Datum: floor plane and turning axis, +x to the front; mm.
- Job: fixed foot of a 12 kg robot arm. Its cables enter behind and rise through the middle.
- Floor: four M16 anchors on a 250 square.
- Reducer above: spigot 150, face at height 243, six M12 threads facing down on a 116 circle (first at 30°), 8 mm dowel on that circle at 0°.
- Cable tube: 47 mm spigot on the axis, reaching 18 below height 243.
- Connector plate: 118 × 156 at x = −166, centre height 123; M5 at ±52 across, 0 and ±64 up.
- Floor cover: 200 across, six M4 on 184.
- Stop block: two M10, 48 apart, at x = 134, height 233.
- Zeroing pin: 8 mm, at (−113, −70), height 243.
- Earth screw: M5, from below, at x = −64 on the centre line, height 222.
- A turning pin sweeps down to height 254 at radius 120 to 148.
- Peak loads: 1,225 N·m turning, about 1,600 N·m tilting.
- IP54; 500 a year.

The base stands still, so weight does little harm and stiffness counts. Grey iron, sand cast, suits that and 500 a year.

Tilting towards a corner puts about 1,600 / 0.354 = 4.5 kN on one anchor. The foot is 18 mm thick and spreads into four lugs round the anchor holes.

The pedestal is a hollow box with 7 mm walls that narrows upwards. Its core comes out through the 168 mm floor opening and the 90 × 128 mm window behind. The same openings later give access to cables and screws.

The reducer's screws come from inside, up through a deck that is 21 mm thick at their spot-faced seats. A rim 4 mm high centres the reducer in a milled bore, and the dowel hole sets its angle. The tube's seat is bored from the same side.

The stop block gets its own shelf in front, braced down into the wall. Under the turning pin's path the casting is no higher than 243 mm, which leaves 11 mm.

The model, in build123d:

```python
"""Base."""

import functools
import math
from typing import NamedTuple
from build123d import *

DRAFT = 1.5  # degrees on cast walls
BLEND = 3  # radius where cast shapes meet
STOCK = 2.5  # on cast faces that are machined
PRINT = 30  # how far a core stands out of its casting
LEAD_IN = 0.5  # chamfer on seats and turned edges
MILLED = 0.04  # put on a large pilot bore that is milled, not bored
COARSE = {3: 0.5, 4: 0.7, 5: 0.8, 6: 1, 8: 1.25, 10: 1.5, 12: 1.75}  # ISO 261 pitches
CLEAR = {3: 3.4, 4: 4.5, 5: 5.5, 6: 6.6, 8: 9, 10: 11, 12: 13.5}  # ISO 273 medium


class Reducer(NamedTuple):
    """A reducer unit on its own main bearings. Heights run from its case's flange towards its output, which looks down on this base."""
    name: str
    ratio: float
    flange: tuple  # diameter, thickness
    spigot: tuple  # diameter, length
    output: tuple  # diameter, height of its face
    case_bolts: tuple  # circle, thread, count
    output_bolts: tuple
    dowels: tuple  # circle, diameter, count, length, how deep they are pressed into the link
    nose: tuple  # the case in front of its flange: diameter, height
    bearings: tuple  # bore, outside, width, and where each stands
    grams: tuple  # case, output, input, one bearing ring
    face_ring: float = 0  # bore of the O-ring in the output's face, inside its screws
    outer_bolts: tuple = ()  # a second circle in the output, round the first


J1_UNIT = Reducer("hollow cycloidal reducer, size 50C, 32.5 to 1, 490 N m, with main bearings", 32.5, (222, 71), (182, 6), (150, 79), (204, 8, 8), (116, 12, 6), (116, 8, 1, 18, 10), (222, 71), (134, 170, 16, (2, 38)), (5900, 6000, 700, 500), 68)
FOOT, FOOT_HEIGHT, FOOT_LUG, FOOT_RADIUS = 290, 18, 75, 20
FOOT_WAIST = (272, 254)  # between the lugs
ANCHOR_SQUARE, ANCHOR_HOLE = 250, 18  # for four M16
BASE_TOP, BASE_WALL = 243, 7
PEDESTAL = [(10, -127, 125, 116, 54, 46), (BASE_TOP, -118, 111, 111, 74, 54)]  # height, back, front, half width, front and back corner radii
PLINTH = (26, 3)  # band round the foot of the pedestal: its top, and how far it stands out
BASE_DECK, BASE_EARTH_X = 222, -64  # underside of the J1 seat, and the earth screw in it
BASE_OPENING, FLOOR_COVER, FLOOR_RECESS = 168, 200, 6
BOX_X, BOX_WIDTH, BOX_LOW, BOX_HIGH, BOX_RIM = -166, 118, 45, 201, 14  # connector box
BOX_Z = (BOX_LOW + BOX_HIGH) / 2
SHELF_X, SHELF_WIDTH, SHELF_LOW, SHELF_TOP = 147, 80, 207, 233  # carries the J1 stop
J1_ZERO, J1_ZERO_PIN, J1_ZERO_LUG = (-113, -70), 8, (20, 16)  # the zeroing hole's place and its pin; width and height of the lug round it
J1_STOP_RADIUS, J1_STOP_SCREWS = 134, 48
TUBE_BORE = 42
TUBE_SPIGOT = (47, 18)


def sin(angle):
    return math.sin(math.radians(angle))


def cos(angle):
    return math.cos(math.radians(angle))


def facing(way, x=0.0, y=0.0, z=0.0):
    """The plane through a point that looks along "+X", "-Y" and so on."""
    normal = [float(way[0] + "1") * (way[1] == axis) for axis in "XYZ"]
    return Plane((x, y, z), (0, 1, 0) if way[1] == "X" else (1, 0, 0), normal)


def spots(face, places):
    return [Plane(face.from_local_coords((u, v, 0)), face.x_dir, face.z_dir) for u, v in places]


def circle(face, diameter, count, start=0.0):
    return spots(face, [(diameter / 2 * cos(start + 360 * k / count), diameter / 2 * sin(start + 360 * k / count)) for k in range(count)])


def bolt_circle(face, bolts):
    """Evenly spaced screws that straddle the face's x axis."""
    return circle(face, bolts[0], bolts[2], 180 / bolts[2])


def dowel_spots(face, unit):
    return circle(face, unit.dowels[0], unit.dowels[2])


def corners(face, width, height):
    return spots(face, [(u * width / 2, v * height / 2) for u, v in ((1, 1), (-1, 1), (-1, -1), (1, -1))])


class Holes(NamedTuple):
    """Holes of one size. Each spot is a plane on the mouth that looks out of the metal."""
    name: str
    spots: list
    d: float
    depth: float
    kind: str = "drilled"  # or tapped, reamed, spotfaced
    through: bool = False
    fine: float = 0  # the pitch, where it is not the coarse one
    point: float = 140  # the angle of a blind hole's floor
    sunk: float = 0  # depth of the countersink in a mouth that lies open

    @property
    def pitch(self):
        return self.fine or COARSE[self.d]


class Seat(NamedTuple):
    """A round machined face or bore, sunk by depth from its plane; an island may stay in its middle."""
    name: str
    face: Plane
    d: float
    depth: float
    cored: float = 0  # the opening that is there before
    fit: bool = False
    island: float = 0


class Pad(NamedTuple):
    """A flat that is milled right across, or sunk with the cutter's corners."""
    name: str
    face: Plane
    width: float
    height: float
    corner: float = 0


def tapped(name, places, d, depth, through=False, sunk=0.0):
    return Holes(name, places, d, depth, "tapped", through, sunk=sunk)


def clearance(name, places, d, depth):
    return Holes(name, places, CLEAR[d], depth, "drilled", True)


def pilot(name, face, d, depth, cored=0.0):
    """The milled bore that centres a reducer or a motor."""
    return Seat(name, face, d + MILLED, depth, cored, True)


def dowel_holes(name, face, unit):
    return Holes(name, dowel_spots(face, unit), unit.dowels[1], unit.dowels[4], "reamed")


def spot_faces(name, places, d, depth):
    """Flats for the places, sunk so deep into a face."""
    return Holes(name, [place.offset(depth) for place in places], d, depth, "spotfaced")


def far_mouths(holes, sunk=LEAD_IN):
    """The countersinks where through holes come out."""
    return Holes(f"far mouths of the {holes.name}", [Plane(s.offset(-holes.depth).origin, s.x_dir, -s.z_dir) for s in holes.spots], holes.d, 1, through=True, sunk=sunk)


def spun(points):
    """A solid of revolution about z from (radius, height) corners."""
    with BuildPart(mode=Mode.PRIVATE) as part:
        with BuildSketch(Plane.XZ):
            Polygon(*points, align=None)
        revolve(axis=Axis.Z)
    return part.part


def run_out(holes):
    """How much deeper than a blind thread or reamed seat its drill goes."""
    return 2.5 * holes.pitch if holes.kind == "tapped" else 0.55


def pilot_drill(holes):
    return round(holes.d - holes.pitch + 0.01, 1) if holes.kind == "tapped" else holes.d - 0.2 * (holes.kind == "reamed")


def cutter(feature):
    """The metal that a feature takes away."""
    if isinstance(feature, Pad):
        return [prism(oblong(feature.width, feature.height, feature.corner), feature.face, 2 * STOCK)]
    r, depth = feature.d / 2, feature.depth
    if isinstance(feature, Seat):
        lead, inner = LEAD_IN * feature.fit, feature.island / 2
        mouth = [(r, -lead), (r + lead, 0), (r + lead, 2 * STOCK)] if lead else [(r, 2 * STOCK)]
        return [feature.face * spun([(inner, -depth), (r, -depth), *mouth, (inner, 2 * STOCK)])]
    if feature.through or feature.kind == "spotfaced":
        end = [(0, -depth - 0.01 * feature.through), (r, -depth - 0.01 * feature.through)]
    else:
        drill = pilot_drill(feature) / 2
        floor = -depth - run_out(feature) * (drill < r)
        end = [(0, floor - drill / math.tan(math.radians(feature.point / 2))), (drill, floor)] + [(drill, -depth), (r, -depth)] * (drill < r)
    mouth = [(r, -feature.sunk), (r + feature.sunk + 1, 1)] if feature.sunk else [(r, 1)]
    tool = spun([*end, *mouth, (0, 1)])
    return [spot * tool for spot in feature.spots]


def machine(features):
    """Cuts the features into the part that is being built."""
    for kinds in ((Pad, Seat), Holes):
        if tools := [tool for feature in features if isinstance(feature, kinds) for tool in cutter(feature)]:
            add(tools, mode=Mode.SUBTRACT)


def outline(points, radius=0.0):
    """A polygon with rounded corners; radius may be a list, one for each corner."""
    with BuildSketch(mode=Mode.PRIVATE) as sketch:
        area = sum(a[0] * b[1] - a[1] * b[0] for a, b in zip(points, points[1:] + points[:1]))
        Polygon(*(points if area > 0 else points[::-1]), align=None)
        for point, r in zip(points, radius if isinstance(radius, list) else [radius] * len(points)):
            if r:
                fillet(sketch.vertices().sort_by_distance((*point, 0))[0], r)
    return sketch.sketch


def oblong(width, height, radius, u=0.0, v=0.0):
    return outline([(u + i * width / 2, v + j * height / 2) for i, j in ((-1, -1), (1, -1), (1, 1), (-1, 1))], radius)


def prism(sketch, plane, amount, taper=0.0):
    return extrude((plane * sketch).faces()[0], amount, dir=plane.z_dir, taper=taper, mode=Mode.PRIVATE)


def slab(sketch, y0, y1):
    """An (x, z) outline between two values of y."""
    return prism(sketch, Plane.XZ.offset(-max(y0, y1)), abs(y1 - y0))


def rod(face, d, length, end=None):
    """A cylinder, or a cone to the diameter end, that stands on a plane."""
    return face * spun([(0, 0), (d / 2, 0), ((end or d) / 2, length), (0, length)])


J1_TOP = facing("+Z", z=BASE_TOP)
BOX_FACE = facing("-X", BOX_X, 0, BOX_Z)
FLOOR_SEAT, FLOOR_BOLTS = facing("-Z", z=FLOOR_RECESS), (BASE_OPENING + FLOOR_COVER) / 2
FLOOR_SCREWS = circle(FLOOR_SEAT, FLOOR_BOLTS, 6)
PLATE_SCREWS = [(u * (BOX_WIDTH - BOX_RIM) / 2, v * (BOX_HIGH - BOX_LOW - 2 * BOX_RIM) / 2) for u in (-1, 1) for v in (-1, 0, 1)]
STOP_SEAT, BASE_ZERO = facing("+Z", J1_STOP_RADIUS, 0, SHELF_TOP), facing("+Z", *J1_ZERO, BASE_TOP)
STOP_SCREWS = spots(STOP_SEAT, [(0, v * J1_STOP_SCREWS / 2) for v in (-1, 1)])
CARRIER_SCREWS = bolt_circle(facing("-Z", z=BASE_DECK), J1_UNIT.output_bolts)
BASE_TOOLING = Holes("tooling holes", [s for k, s in enumerate(circle(J1_TOP, J1_UNIT.output_bolts[0], 6)) if k % 3], CLEAR[6], BASE_TOP - BASE_DECK + STOCK, through=True)
BASE_EARTH = tapped("earth screw", [facing("-Z", BASE_EARTH_X, 0, BASE_DECK)], 5, 9)
ANCHORS = Holes("anchor holes", corners(facing("-Z"), ANCHOR_SQUARE, ANCHOR_SQUARE), ANCHOR_HOLE, FOOT_HEIGHT, through=True)
ANCHOR_MOUTHS = far_mouths(ANCHORS)
BASE_BELOW = [
    Pad("sole", facing("-Z"), FOOT + 6, FOOT + 6),
    Seat("floor cover recess", facing("-Z"), FLOOR_COVER + 1, FLOOR_RECESS, BASE_OPENING),
    ANCHORS,
    Holes("screw seats", [s.offset(STOCK) for s in CARRIER_SCREWS + BASE_EARTH.spots], 22, STOCK, "spotfaced"),
    tapped("floor cover screws", FLOOR_SCREWS, 4, 8, True)]
BASE_ABOVE = [
    Seat("reducer rim", J1_TOP.offset(4), J1_UNIT.output[0] + 30, 0, TUBE_BORE - 4),
    pilot("carrier pilot", J1_TOP.offset(4), J1_UNIT.output[0], 4, TUBE_BORE - 4),
    Seat("tube seat", J1_TOP, TUBE_SPIGOT[0], BASE_TOP - BASE_DECK + STOCK + 1, TUBE_BORE - 4, True),
    Pad("stop seat", STOP_SEAT, 32, SHELF_WIDTH + 20),
    spot_faces("zeroing lug", [BASE_ZERO], J1_ZERO_LUG[0] + 8, STOCK),
    clearance("carrier screws", bolt_circle(J1_TOP, J1_UNIT.output_bolts), 12, BASE_TOP - BASE_DECK),
    dowel_holes("carrier dowel", J1_TOP, J1_UNIT),
    Holes("J1 zeroing hole", [BASE_ZERO], J1_ZERO_PIN, 10, "reamed"),
    tapped("stop screws", STOP_SCREWS, 10, 17),
    BASE_TOOLING]
BASE_BEHIND = [
    Pad("connector face", BOX_FACE, BOX_WIDTH + 8, BOX_HIGH - BOX_LOW + 8),
    tapped("plate screws", spots(BOX_FACE, PLATE_SCREWS), 5, 10)]


def pedestal(low, high, wall=0.0):
    """The tapering body between two heights, or the room inside it."""
    sections = []
    for z in (low, high):
        share = (z - PEDESTAL[0][0]) / (PEDESTAL[1][0] - PEDESTAL[0][0])
        _, back, front, half, r1, r2 = [a + (b - a) * share for a, b in zip(*PEDESTAL)]
        points = [(back + wall, wall - half), (front - wall, wall - half), (front - wall, half - wall), (back + wall, half - wall)]
        sections.append(Plane.XY.offset(z) * outline(points, [r2 - wall, r1 - wall, r1 - wall, r2 - wall]))
    return loft(sections, mode=Mode.PRIVATE)


def j1_zero_lug(low, high):
    width, plane = J1_ZERO_LUG[0], Plane((*J1_ZERO, low), (*J1_ZERO, 0), (0, 0, 1))
    return prism(oblong(1.5 * width, width, [0, width / 2 - 0.1, width / 2 - 0.1, 0], -width / 4), plane, high - low, DRAFT)


@functools.cache
def base_outside():
    edge, lug, (waist_x, waist_y) = FOOT / 2, FOOT / 2 - FOOT_LUG, (w / 2 for w in FOOT_WAIST)
    quarter = [(waist_x, lug - 12), (edge, lug), (edge, edge), (lug, edge), (lug - 12, waist_y)]
    half = quarter + [(-x, y) for x, y in quarter[::-1]]
    foot = outline(half + [(-x, -y) for x, y in half], [10, 10, FOOT_RADIUS, 10, 10] * 4)
    with BuildPart(mode=Mode.PRIVATE) as base:
        add(prism(foot, Plane.XY.offset(-STOCK), FOOT_HEIGHT + STOCK, 2))
        fillet(base.edges().group_by(Axis.Z)[-1], 3)
        add(pedestal(PEDESTAL[0][0], BASE_TOP))
        fillet(base.edges().group_by(Axis.Z)[-1], 5)
        add(pedestal(PEDESTAL[0][0], PLINTH[0], -PLINTH[1]))
        fillet(base.faces().filter_by(Plane.XY).sort_by(Axis.Z)[2].outer_wire().edges(), 2)
        fillet(base.faces().filter_by(Plane.XY).sort_by(Axis.Z)[1].inner_wires()[0].edges(), 2)
        add(rod(J1_TOP.offset(-2), J1_UNIT.output[0] + 26, 6 + STOCK, J1_UNIT.output[0] + 22))
        add(prism(oblong(BOX_WIDTH + 3, BOX_HIGH - BOX_LOW + 3, 14), BOX_FACE.offset(-56), 56 + STOCK, DRAFT))
        fillet(base.edges(Select.NEW), BLEND)
        shelf = outline([(105, SHELF_LOW - 22), (SHELF_X, SHELF_LOW + 6), (SHELF_X, SHELF_TOP + STOCK), (121, SHELF_TOP + STOCK), (105, SHELF_TOP - 6)], [0, 8, 0, 0, 0])
        add(slab(shelf, -SHELF_WIDTH / 2, SHELF_WIDTH / 2))
        add(j1_zero_lug(BASE_TOP - J1_ZERO_LUG[1], BASE_TOP + STOCK))
    return base.part


@functools.cache
def base_room():
    with BuildPart(mode=Mode.PRIVATE) as room:
        add(pedestal(FLOOR_RECESS + 8, BASE_TOP - 10, BASE_WALL))
        fillet(room.edges().group_by(Axis.Z)[0] + room.edges().group_by(Axis.Z)[-1], 6)
        add(rod(facing("+Z", z=BASE_DECK - STOCK), 144, 15, 166), mode=Mode.SUBTRACT)  # the deck is thicker under the reducer
        add(rod(facing("-Z", z=20), BASE_OPENING, 20 + PRINT, BASE_OPENING - 4))
        add(rod(facing("+Z", z=BASE_DECK - 5), TUBE_BORE + 1, 28 + PRINT, TUBE_BORE - 2))
        add(prism(oblong(BOX_WIDTH - 2 * BOX_RIM, BOX_HIGH - BOX_LOW - 2 * BOX_RIM, 8), BOX_FACE.offset(-60), 60 + PRINT))
    return room.part


with BuildPart() as base:
    add(base_outside())
    add(base_room(), mode=Mode.SUBTRACT)
    machine(BASE_BELOW + BASE_ABOVE + BASE_BEHIND + [BASE_EARTH])
    machine([ANCHOR_MOUTHS])

result = base.part
```
